- Lower cover of a 70 mm pump impeller, with the tube that leads liquid in. Depths are from the face that touches the vanes.
- Six vanes, 1 mm sheet with a straight lower edge, reach from radius 19 to 34 and stand on its flat part.
- The tube turns inside a sealing ring of 39.5 mm bore at depth 17 to 18.5, then a floor hole of 40.5 mm at 18.5 to 19.5. The gap at the ring should be 0.2 to 0.3 mm a side.
- A fixed 37 mm throat may end below it, at depth 22.
- A screw 35.5 mm in diameter turns with it inside the tube.
- Chamber bore round the impeller: 82 mm.
- 130 L/min; up to 3,450 rpm; 0.8 bar across the ring.
- Coolant with 2 mm chips.
- 20,000 a year.

Disc and tube are one drawn piece of 1 mm 304 sheet, so no joint lies in the flow. The tube is drawn in two steps and trimmed open.

Its outside is 39 mm, which leaves 0.25 mm a side in the sealing ring. The inside is then 37 mm, the same as the throat below, and clears the screw by 0.75 mm.

The tube ends 20 mm below the vane face. That takes it through the ring and 0.5 mm past the floor, and keeps it 2 mm off the fixed throat.

A bend of 4 mm radius at mid-sheet turns the liquid outward. The disc is flat from radius 23, and the vanes are laser welded there. Their inner 4 mm hangs over the bend, about 2 mm clear of it at the end: a little liquid slips under, and a chip can lodge there. At 70 mm across it leaves a 6 mm ring to the chamber's wall, enough for the chips.

The model, in build123d:

```python
"""Impeller shroud."""

from build123d import *

SHEET = 1
IMPELLER_D = 70
EYE_D = 37
EYE_H = 20
MID = SHEET / 2
EYE_R = EYE_D / 2 + MID
SHROUD = [(EYE_R, -EYE_H), (EYE_R, -MID, 4), (IMPELLER_D / 2, -MID)]
path = SHROUD
t = SHEET

with BuildPart() as shell:
    with BuildSketch(Plane.XZ):
        with BuildLine():
            FilletPolyline(*[p[:2] for p in path], radius=[p[2] for p in path[1:-1]])
        trace(line_width=t)
    revolve(axis=Axis.Z)

result = shell.part
```
